In a recirculating guide, 4 mm balls leave the slider's end face, turn through 180° and go back in 11 mm away. An end cap forms the outer side of that turn. This part forms the inner side.

Datum is the slider's flat end face, and on it the point midway between the two ways. Ball centres follow a half circle of 5.5 radius about that point, in a round channel of 4.4. The cap will be shaped to hold the part against the end face. Its screws leave 10 mm for it, measured across the plane of the turn.

Balls arrive at about 0.25 m/s and press only lightly, but they do so for 8,000 km of slider travel. Both directions occur. The part is small and is placed by hand. It sits in grease, indoors. Production needs 4,800 a year.

The part is a half disc with a groove round its rim. Acetal suits it: low friction against steel, and at 4,800 a year a small mould pays.

The groove is the inner part of the 4.4 channel, swept on the 5.5 radius, so its floor lies 3.3 from the centre. I make the disc 4.2 in radius. The groove is then 0.9 deep and about 3.5 wide at the rim, enough to keep the balls in line, while the cap guides them over the rest.

Across the turn it is 7 wide, inside the 10 available, with about 1.6 of rim on each side of the groove, where the coned ends bring the width down to 6.8.

The flat face lies on the slider and is also the mould's parting face. Seen from there the groove has no undercut. The two ends are coned by 0.1 for draft. Both halves are alike, so it can't go in the wrong way round.

The part in build123d (millimetres):

```python
"""Turn guide."""

from build123d import *

TURN_R = 5.5
CHANNEL_D = 4.4
TURN_GUIDE_R = 4.2
TURN_GUIDE_H = 7


def outline(corners):
    """A face through corners (u, v) or (u, v, radius)."""
    with BuildSketch() as face:
        points = [c[:2] for c in corners]
        clockwise = sum(a[0] * b[1] - a[1] * b[0] for a, b in zip(points, points[1:] + points[:1])) < 0
        Polygon(*(points[::-1] if clockwise else points), align=None)
        for u, v, radius in (c for c in corners if len(c) == 3):
            fillet(face.vertices().sort_by_distance((u, v, 0))[0], radius)
    return face.sketch


def turn_guide_blank(play):
    """Half a disc about y, standing on z = 0, with coned ends for draft."""
    r, h = TURN_GUIDE_R + play, TURN_GUIDE_H / 2 + play
    with BuildPart() as blank:
        revolve(outline([(0, -h), (-r, 0.1 - h), (-r, h - 0.1), (0, h)]), Axis.Y, 180)
    return blank.part


with BuildPart() as guide:
    add(turn_guide_blank(0))
    Torus(TURN_R, CHANNEL_D / 2, rotation=(90, 0, 0), mode=Mode.SUBTRACT)

result = guide.part
```
